On a diver's thigh, an upright anchor strap holds a lace reel. Between its seams it could lift off and catch on things. A small bridge is to hold it down.

- The bridge is sewn to a thigh strap whose outer face curves at 71.5 mm radius about the leg's axis.
- The anchor strap crosses it at right angles, at the front of the leg. It is 25 mm wide and 1.5 mm thick.
- The thigh strap is 38 mm wide. The bridge goes between a slider on the anchor strap, whose top is 10.25 mm below the thigh strap's upper edge, and the reel's base, which begins 6 mm above that edge.
- It must hold the anchor strap flat without pinching it.
- The bridge itself must have no edge that snags.
- It must follow the curve of the thigh and bend with it, in sea water. Twenty are needed a year.

The bridge only has to stop the strap from lifting, so a narrow piece of webbing is enough: 10 mm wide and 1.5 mm thick. It bends with the thigh and sews down like everything round it.

Its place sets the width. Above the slider only 10.25 mm of the thigh strap are free, so nearly 5 mm of a bridge 15 mm wide would stand out over the strap's upper edge as a loose lip, which can snag. At 10 mm it lies wholly on the thigh strap. It is sewn on with its upper edge level with the thigh strap's, which leaves 0.25 mm to the slider.

Its middle is raised by 1.5 mm, the thickness of the anchor strap. The raised part is flat over nearly 27 mm for a strap 25 mm wide, which leaves about 1 mm at each side, so the strap lies flat and is not pinched. On both sides the webbing slopes down to the thigh strap within 27 degrees of the front.

One end stops there. The other runs on to 56 degrees, flat on the thigh strap.

The ends are cut and sealed so that they do not fray. The step is heat-set over a form, so the piece already has its shape when it is sewn.

The model, in FreeCAD:

```python
"""Anchor keeper."""

import math
import FreeCAD as App
import Part
from FreeCAD import Vector

LEFT = 1
Z = Vector(0, 0, 1)


def rounded_path(points):
    """Closed wire of straights and arcs through (x, y) or (x, y, corner radius)."""
    spots, edges, stops = [Vector(*p[:2]) for p in points], [], []
    for k, row in enumerate(points):
        here = spots[k]
        if len(row) < 3:
            stops.append((here, None, here))
            continue
        a, b = ((other - here).normalize() for other in (spots[k - 1], spots[(k + 1) % len(spots)]))
        half = a.getAngle(b) / 2
        leg = row[2] / math.tan(half)
        stops.append((here + a * leg, here + (a + b).normalize() * (row[2] / math.sin(half) - row[2]), here + b * leg))
    for k, (start, middle, end) in enumerate(stops):
        if middle is not None:
            edges.append(Part.Arc(start, middle, end).toShape())
        following = stops[(k + 1) % len(stops)][0]
        if (following - end).Length > 1e-6:
            edges.append(Part.LineSegment(end, following).toShape())
    return Part.Wire(edges)


def prism(points, start, end):
    """An outline in XY, extruded from start to end along Z."""
    outline = Part.Face(rounded_path(points)).translated(Z * start)
    return outline.extrude(Z * (end - start))


def beside(points, distance):
    """The same path, so far to its left."""
    spots, out = [Vector(*p[:2]) for p in points], []
    lefts = [Z.cross((b - a).normalize()) for a, b in zip(spots, spots[1:])]
    for k, row in enumerate(points):
        a, b = lefts[max(k - 1, 0)], lefts[min(k, len(lefts) - 1)]
        spot = spots[k] + (a + b) * (distance / (1 + a.dot(b)))
        out.append((spot.x, spot.y, *(r - distance * math.copysign(1, a.cross(b).z) for r in row[2:])))
    return out


def strip(points, thickness, start, end):
    """Bent sheet or webbing along its middle line."""
    return prism(beside(points, thickness / 2) + beside(points, -thickness / 2)[::-1], start, end)


WEB_T = 1.5
THIGH_D = 140
KEEPER_W = 10  # the thigh strap has 10.25 free above the slider


def radial(side, degrees):
    return Vector(side * math.sin(math.radians(degrees)), -math.cos(math.radians(degrees)), 0)


def round_thigh(tangents, radii):
    """A path that touches each (degrees from the front, distance from the leg's axis) in turn, with a radius between each two."""
    path = []
    for (a, near), (b, far), radius in zip(tangents, tangents[1:], radii):
        turn = math.radians(b - a)
        corner = radial(LEFT, a) * near + radial(LEFT, a + 90) * ((far - near * math.cos(turn)) / math.sin(turn))
        path.append((corner.x, corner.y, radius))
    first, last = (tuple(radial(LEFT, degrees) * distance)[:2] for degrees, distance in (tangents[0], tangents[-1]))
    return [first, *path, last]


def make_anchor_keeper():
    """It holds the front anchor strap down on the upper thigh strap."""
    r = THIGH_D / 2 + 1.5 * WEB_T
    return strip(round_thigh([(-27, r), (0, r + WEB_T), (27, r), (56, r)], [4, 4, r - 10]), WEB_T, -KEEPER_W / 2, KEEPER_W / 2)


result = make_anchor_keeper()
Part.show(result)
```
